Please design the front air inlet of our 19-inch electronics cabinet. It fills a 2U bay (88.9 mm) between the power unit and the fans, and faces the room.

It screws to two rails with M6 threads in columns 465.1 mm apart. From the bay's middle, use the threads at z = ±38.1 mm. The rails leave 450 mm open between them. Panels above and below follow the IEC 60297 pitch, so neighbours must not touch.

The fans above draw about 280 m³/h, half of their free-air rating. The rear door already has 224 cm² of slots below the fans, so this inlet only has to add to that and bring some air in at the front. Fingers must not get through. The air is clean room air at 22 °C, and the panel carries nothing but its own weight. Quantity: 40 a year.

This is a flat rack panel with as much ordinary slotting as its job needs. It is 482.6 x 88.1 mm, which leaves 0.8 mm to the next panel, and its four screw slots of 10 x 7 mm take up tolerance between the rails.

Sixty slots of 20 x 4 mm give 60 x 77 mm² = 46 cm². With the rear door's 224 cm² the inlet totals 270 cm², so 280 m³/h passes at about 0.078 / 0.027 = 2.9 m/s. A slot 4 mm wide stops a finger.

The field is 376 mm wide and 55 mm high, so all of it lies inside the rail opening. Bars of 5.4 mm between slot ends are more than twice the sheet's thickness and survive punching.

The sheet is 2.28 mm aluminium, stiff enough to stay flat without folds. A turret press makes the repeated slots with stock tools, so 40 a year need no die. Powder coat finishes the visible face.

The model, in CadQuery:

```python
"""Vent panel."""

import cadquery as cq

PANEL = 2.28
U = 44.45
RACK_W = 482.6
RACK_X = 465.1 / 2  # hole columns
RACK_SLOT = (10, 7)
RACK_GAP = 0.8  # between panels
EAR_SCREWS = {1: (-15.875, 15.875), 2: (-38.1, 38.1), 3: (-28.575, 28.575), 6: (-95.25, 95.25), 9: (-161.925, 161.925)}  # by height in units
VENT_SLOTS, VENT_PITCH, VENT_COUNT = (20, 4), (25.4, 17), (15, 4)


def rack_face(units, screws=None):
    """Outline of a 19-inch panel with its screw slots."""
    length, width = RACK_SLOT
    return (
        cq.Sketch()
        .rect(RACK_W, units * U - RACK_GAP)
        .vertices()
        .fillet(1)
        .reset()
        .push([(x, z) for x in (-RACK_X, RACK_X) for z in screws or EAR_SCREWS[units]])
        .slot(length - width, width, mode="s")
        .reset()
    )


vents = cq.Workplane("XZ").rarray(*VENT_PITCH, *VENT_COUNT).slot2D(*VENT_SLOTS).extrude(PANEL)
panel = cq.Workplane("XZ").placeSketch(rack_face(2)).extrude(PANEL).cut(vents)

result = panel
```
